The front of a cart's body is a bowed steel skin, but its distance sensors need a flat panel, set back in a recess. One piece closes the gap between skin and panel below the recess, and the same piece closes it above: 400 a year.

Origin: cart centreline, on the flat panel's front face.

- Skin: 1.2 mm thick, with an inside radius of 898.8 mm, centred 873.5 mm behind the origin. Its opening is 406 mm wide and 64 mm high.
- Flat panel: 1.5 mm steel, 64 mm high, running to the skin at both sides. A second 1.5 mm plate lies behind its middle.
- Below the recess, a bumper beam begins 9 mm under the opening's edge. From 13 mm behind the origin, chassis plates rise to 3 mm under that edge.
- The opening takes much of the skin's stiffness away, and the bow must stay true during welding.
- The load is small: sensors of about 25 g each.

Seen from above, the gap is a segment of a circle: nothing at the sides and 25.3 mm deep in the middle. I cut exactly that shape from flat sheet. The front edge has the skin's 898.8 mm inside radius; the piece is 423.5 mm long, where skin and panel meet.

It continues 8 mm behind the panel's front face. That passes both 1.5 mm layers, leaves a land for welding the panel from behind, and ends 5 mm ahead of the chassis plates.

I choose 3 mm DC01, thicker than the skin. On edge it is a stiff template: the thin skin is drawn against it and keeps its bow where the opening has weakened it. Under the recess it still leaves 6 mm to the bumper beam.

The piece is symmetrical, so one laser-cut blank serves as floor and as ceiling, with no bending.

The part in build123d (millimetres):

```python
"""Fascia ledge. Floor or ceiling of the recess, between the bowed skin and the fascia."""

import math
from build123d import *

LENGTH = 760
SKIN = 1.2
BOW_R = 900
BOW_Y = BOW_R - LENGTH / 2
FASCIA_Y = -353.5
RECESS_T = 3  # the ledges above and below it
UP = (0, 0, 1)


def bow_x(y):
    """Half the width inside the bowed skin at y."""
    return math.sqrt((BOW_R - SKIN) ** 2 - (BOW_Y - y) ** 2)


half, behind = bow_x(FASCIA_Y), 8
with BuildPart() as part:
    with BuildSketch():
        with BuildLine():
            Polyline((half, 0), (half, behind), (-half, behind), (-half, 0))
            RadiusArc((-half, 0), (half, 0), -(BOW_R - SKIN))
        make_face()
    extrude(amount=RECESS_T, dir=UP)

result = part.part
```
